We need the link between a servo motor and a strain wave gear in a robot's shoulder. It turns at up to 6000 rpm and carries up to 1 N m both ways.

Distances run from the motor's mounting face toward the gear.

- Motor shaft: 8 mm diameter, ends at 25 mm, with a 3 mm key from 9 to 23.
- Brake disc: at 15 to 16.5 mm, driven by two flats 12 mm apart. The brake's bore is 16 mm.
- Oil seal for a 15 mm shaft: from 25 to 30 mm. Grease on the gear side must never reach the brake.
- Wave generator: 8 mm bore, 2 mm keyway, hub from 31 to 40 mm. Its depth must be exact, and it must not creep.
- Free space for a nut: up to 55 mm, 16 mm across.
- A hex key can come in radially at 21 mm.

The disc is already in place when the shaft goes in from the gear side; the seal follows over the gear end. 300 a year.

Grease must not find a way past the seal, so the shaft is a cap. Its 16 mm deep bore bottoms on the motor shaft's end at 25 mm, and the motor's open key slot stops at 24.5 mm. Under the seal the metal is solid.

I turn it from C45, then harden and grind it, because the lip rubs at 4.7 m/s. A ramp from 14 to 15 mm leads the lip on. At the other end a cone down to 11 mm finds the brake disc and guides it onto the flats.

The 15 mm body's shoulder sets the wave generator's depth. The hub overhangs its seat by 0.4 mm, so a nut on the M6 end draws it tight. On the 2 mm key, 1 N m makes 250 N, or 250 / (4 x 0.92) = 68 MPa on its shallower side, in the hub.

A radial M3 set screw at 21 mm holds the cap on the motor shaft.

CAD program (build123d, mm):

```python
"""Input shaft. Caps the motor's shaft and bottoms on its end, so no keyway passes under the seal. Its shoulder sets the wave generator's depth, and two flats drive the brake's disc.
The motor's mounting face is z = 77, and the gear lies toward smaller z: 25 mm from the face is z = 52."""

from build123d import *

LEAD_IN = 0.5
REDUCER_END = 46
PLUG_Z = 56
BRAKE_Z = 58
INPUT_D, INPUT_FLATS, INPUT_END, INPUT_TIP, INPUT_THREAD = 15, 12, 68, 27.5, 6
SEAL_RAMP, DISC_RAMP, INPUT_RELIEF = (14, 1.5), (11, 3.5), (4.6, 1.5)  # least diameter and length
WAVE_Z, WAVE_BORE, WAVE_DRAW, SHAFT_PLAY = 37, 8, 0.4, 0.02  # the hub overhangs its seat, so that the nut draws it to the shoulder
WAVE_KEY, WAVE_KEY_Z, WAVE_KEYWAY = (2, 6), 42, 1.2  # DIN 6885 A
MOTOR_Z = 77
MOTOR_SHAFT = 8
MOTOR_TIP, MOTOR_KEY, MOTOR_KEY_Z = MOTOR_Z - 25, 3, MOTOR_Z - 23
UP = (0, 0, 1)


def facing(point, out):
    return Location(Plane(point, z_dir=out))


CUT = Mode.SUBTRACT


def drawn(plane, points):
    with BuildSketch(plane) as sketch:
        Polygon(*points, align=None)
    return Compound([Face(f.outer_wire()) if f.normal_at().dot(plane.z_dir) > 0 else -Face(f.outer_wire()) for f in sketch.sketch.faces()])


def block(x, y, z, mode=Mode.ADD):
    with Locations((sum(x) / 2, sum(y) / 2, sum(z) / 2)):
        Box(abs(x[1] - x[0]), abs(y[1] - y[0]), abs(z[1] - z[0]), mode=mode)


def turned(*profile, mode=Mode.ADD):
    """Revolves a profile of (diameter, z) about Z."""
    return revolve(drawn(Plane.XZ, [(d / 2, z) for d, z in profile]).faces(), Axis.Z, mode=mode)


def drill(points, out, *steps, lead=0, tip=False):
    """Stepped holes in the face that looks along out; steps are (diameter, depth), tip is the drill's point."""
    profile, above = [(0, 0)] + [(steps[0][0] + 2 * lead, 0)] * bool(lead), lead
    for d, depth in steps:
        profile += [(d, -above), (d, -depth)]
        above = depth
    tool = turned(*profile, (0, -above - 0.18 * steps[-1][0] * tip), mode=Mode.PRIVATE)
    with Locations(*[facing(p, out) for p in points]):
        add(tool, mode=CUT)


nose, seat, (relief_d, relief_w), (key_w, key_l) = WAVE_BORE - SHAFT_PLAY, WAVE_Z + WAVE_DRAW, INPUT_RELIEF, WAVE_KEY
with BuildPart() as part:
    turned((0, INPUT_TIP), (INPUT_THREAD - 2 * LEAD_IN, INPUT_TIP), (INPUT_THREAD, INPUT_TIP + LEAD_IN), (INPUT_THREAD, seat - relief_w), (relief_d, seat - relief_w), (relief_d, seat),
           (nose - 0.6, seat), (nose, seat + 0.3), (nose, REDUCER_END), (SEAL_RAMP[0], REDUCER_END), (INPUT_D, REDUCER_END + SEAL_RAMP[1]),
           (INPUT_D, INPUT_END - DISC_RAMP[1]), (DISC_RAMP[0], INPUT_END), (0, INPUT_END))
    drill([(0, 0, INPUT_END)], UP, (MOTOR_SHAFT, INPUT_END - MOTOR_TIP), lead=LEAD_IN)
    for s in (-1, 1):
        block((s * INPUT_FLATS / 2, s * INPUT_D), (-INPUT_D, INPUT_D), (BRAKE_Z + 1, INPUT_END), CUT)
    for floor, width, ends in ((MOTOR_SHAFT / 2 - 1, MOTOR_KEY, (MOTOR_KEY_Z, INPUT_END)), (nose / 2 - WAVE_KEYWAY, key_w, [WAVE_KEY_Z + s * (key_l - key_w) / 2 for s in (-1, 1)])):
        with BuildSketch(Plane.ZX.offset(floor)):
            with Locations((sum(ends) / 2, 0)):
                SlotCenterToCenter(ends[1] - ends[0], width)
        extrude(amount=INPUT_D, mode=CUT)
    drill([(-INPUT_D / 2, 0, PLUG_Z)], (-1, 0, 0), (3, INPUT_D / 2))

result = part.part
```
